The drone's flight controller senses its own tilt and acceleration, and eight rotors shake the board below it, at about 3,900 rpm with a full spray tank and 2,900 rpm with an empty one. I need something between the two that keeps the shaking out.

Take the board's centre as datum. The controller sits centred there: 39 mm in x, 58 mm in y, 15 mm high, 48 g, with a flat underside. Soldered leads come up through the board beyond y = ±20 mm, so stay inside that. The body's lid is 31 mm above the board, and the controller must not touch it. It must stay put in hard landings at twice its weight. The space is dry but dusty, up to 40 °C outside. Quantity: 3,000 a year.

The pad has to be soft, light and hard to fit wrongly, so it is a plain block of foam, cut from sheet with a steel-rule die and taped on both faces.

It is 34 mm square. That keeps it 3 mm inside the soldered leads and 2.5 mm inside the controller's long sides, and a square can't be laid the wrong way round. The controller's weight spreads to 0.048 x 9.81 / 1,156 mm², about 0.4 kPa, so the foam isn't crushed and stays springy.

So light a load needs a very soft foam, though. The slowest shaking is the hardest to keep out. With an empty tank the rotors shake at 2,900 / 60 = 48 Hz, and the pad keeps that out only if the controller's own bounce on it is slower than 48 / 1.41 = 34 Hz. With a bounce near 48 Hz it makes the shaking worse. To halve the shaking, the bounce must be 48 / √3 = 28 Hz. The foam must then give 9.81 / (2π x 28)² m, or 0.32 mm, under the controller's weight, so its modulus when shaken may be at most 0.41 x 8 / 0.32 = 10 kPa. With a full tank the rotors shake at 3,900 / 60 = 65 Hz, and the same pad keeps out more. If the foam chosen is stiffer, the pad must be cut smaller: at 24 mm square it has half the area, and 20 kPa will do.

At 8 mm thick it leaves 31 - 15 - 8 = 8 mm under the lid for the controller to move. The 3 mm corners let one bent rule cut the outline. How much shaking it removes depends on the foam's grade, and has to be measured on a running machine.

CAD program (CadQuery, mm):

```python
"""Controller pad. Damps the inertial unit."""

import cadquery as cq

CONTROLLER_PAD = (34, 34, 8)
PAD_CORNER_R = 3


def pad(width, length, thickness):
    return (
        cq.Workplane("XY")
        .rect(width, length)
        .extrude(thickness)
        .edges("|Z")
        .fillet(PAD_CORNER_R)
    )


result = pad(*CONTROLLER_PAD)
```
